Where a servo's lead leaves its metal case, the ribbon needs protection from the edge of the hole, and a tug on it should end at the case and not at the solder.

The hole is 2.0 by 4.0 mm with 0.8 mm corner radii, in a wall 0.7 mm thick. The ribbon has three round cores of 1.0 mm side by side, along the hole's longer side. Its bare ends are threaded through before soldering; the part is pushed into the hole from outside, once the case is closed. A drop of adhesive may be used then. Behind the wall there is a free space 6.0 mm wide along the hole's longer side; across it, the space ends 0.35 mm beyond one edge of the hole. Grease may get on it, and it works from -20 to 65 °C. Quantity: 5,000 a year.

It has to stretch into a hole from one side and then stay there, which suits rubber; NBR stands grease. It is moulded in a two-part mould that opens across the neck, with a blade for the slot.

The neck is 2.0 by 4.0 mm and 0.7 mm long, the size of the hole and its wall. Outside, a nose of 2.8 by 4.8 mm overlaps the edge by 0.4 mm all round. Inside, a barb stands out 0.3 mm on each side. Its end is chamfered by the same 0.3 mm, so it folds in easily and then spreads behind the wall.

The slot measures 2.8 by 0.8 mm for a ribbon of 3.0 by 1.0 mm. That squeezes the cores by a fifth of their thickness and holds the ribbon while the adhesive sets. The bond to ribbon and wall then takes the tug; so small a barb would not do it alone.

CAD program (build123d, mm):

```python
"""Grommet."""

from build123d import *

THICK = 8.0
UNDERSIDE = -12.5
EDGE_BREAK = 0.2
ROOM_FLOOR = -11.8
NOSE, NOSE_HIGH, NOSE_R = (2.8, 4.8), 0.8, 0.5
NECK, NECK_R, BARB, BARB_HIGH = (2.0, 4.0), 0.8, 0.3, 0.6
RIBBON_SLOT = (2.8, 0.8)  # squeezes the ribbon by 20%, and is bonded to it to take its pull


def level(z):
    return Plane.XY.offset(z)


wall = ROOM_FLOOR - UNDERSIDE
with BuildPart() as grommet:
    with BuildSketch():
        RectangleRounded(*NOSE, NOSE_R)
    extrude(amount=-NOSE_HIGH)
    fillet(grommet.edges().group_by(Axis.Z)[0], EDGE_BREAK)
    # Neck, and the barb that snaps in behind the wall
    with BuildSketch():
        RectangleRounded(*NECK, NECK_R)
    extrude(amount=wall)
    with BuildSketch(level(wall)):
        RectangleRounded(NECK[0] + 2 * BARB, NECK[1] + 2 * BARB, NECK_R + BARB)
    extrude(amount=BARB_HIGH)
    chamfer(grommet.edges().group_by(Axis.Z)[-1], BARB)
    # Slot for the ribbon
    with BuildSketch():
        SlotOverall(*RIBBON_SLOT, rotation=90)
    extrude(amount=THICK, both=True, mode=Mode.SUBTRACT)

result = grommet.part
```
